Closes the joint between two plated metal half-shells against radio leakage.

- Groove in one half: 0.8 wide, 1.1 deep. A tongue on the other half, 0.6 wide, enters it by 0.5; it is broken for 3.8 at the middle of the crossing.
- The groove's centre line, in mm from the centre plane (x) and the nose's front (y): from (8.1, 57.4) to (8.1, 39.55), (4.55, 39.55) and (4.55, 16.5), then across and back the same way on the other side. Corners have a radius of 0.9.
- It must touch both halves electrically all along the tongue, with 10 to 30% of squeeze.
- Only four M1.6 screws close the shells, and the halves must meet metal to metal.
- 0 to 70 °C, dry.
- 200,000 modules a year, one each.

With the tongue in, 0.6 of the groove's depth is left. A section 0.75 high is squeezed by 20%, the middle of the range.

Rubber changes shape but not volume, so it needs room sideways. At 0.5 wide the section has 0.375 mm², against 0.48 in the closed groove. It can't fill the space and hold the shells apart.

The material is silicone filled with nickel-graphite, which conducts and stays soft. Cut lengths would leave gaps at the corners, so the whole line is compression moulded as one piece, with a flat lower face as the only parting. The ends stop 0.2 short of the groove's, so the part drops in without buckling.

The model, in CadQuery:

```python
"""Seam gasket."""

import cadquery as cq

SEAM_PATH = [(8.1, 57.4), (8.1, 39.55), (4.55, 39.55), (4.55, 16.5)]
SEAM_R = 0.9
GASKET_W, GASKET_H, SEAM_END_PLAY = 0.5, 0.75, 0.2


def seam(width, height, short=0):
    """The seam's tongue, groove or gasket: along both walls and across the bulkhead."""
    d = width / 2
    end = SEAM_PATH[0][1] - short
    outer = [(SEAM_PATH[0][0] + d, end)] + [(x + d, y - d) for x, y in SEAM_PATH[1:]]
    inner = [(SEAM_PATH[0][0] - d, end)] + [(x - d, y + d) for x, y in SEAM_PATH[1:]]

    # One half, up to the middle of the bulkhead
    half = (
        cq.Workplane("XY")
        .polyline([*outer, (0, outer[-1][1]), (0, inner[-1][1]), *reversed(inner)])
        .close()
        .extrude(height)
    )

    # The bends: SEAM_R is the radius of the middle line
    bends = [
        (outer[1], SEAM_R + d),
        (inner[1], SEAM_R - d),
        (outer[2], SEAM_R - d),
        (inner[2], SEAM_R + d),
        (outer[3], SEAM_R + d),
        (inner[3], SEAM_R - d),
    ]
    for (x, y), radius in bends:
        corner = cq.selectors.NearestToPointSelector((x, y, height / 2))
        half = half.edges(corner).fillet(radius)

    return half.mirror("YZ", union=True)


result = seam(GASKET_W, GASKET_H, SEAM_END_PLAY)
```
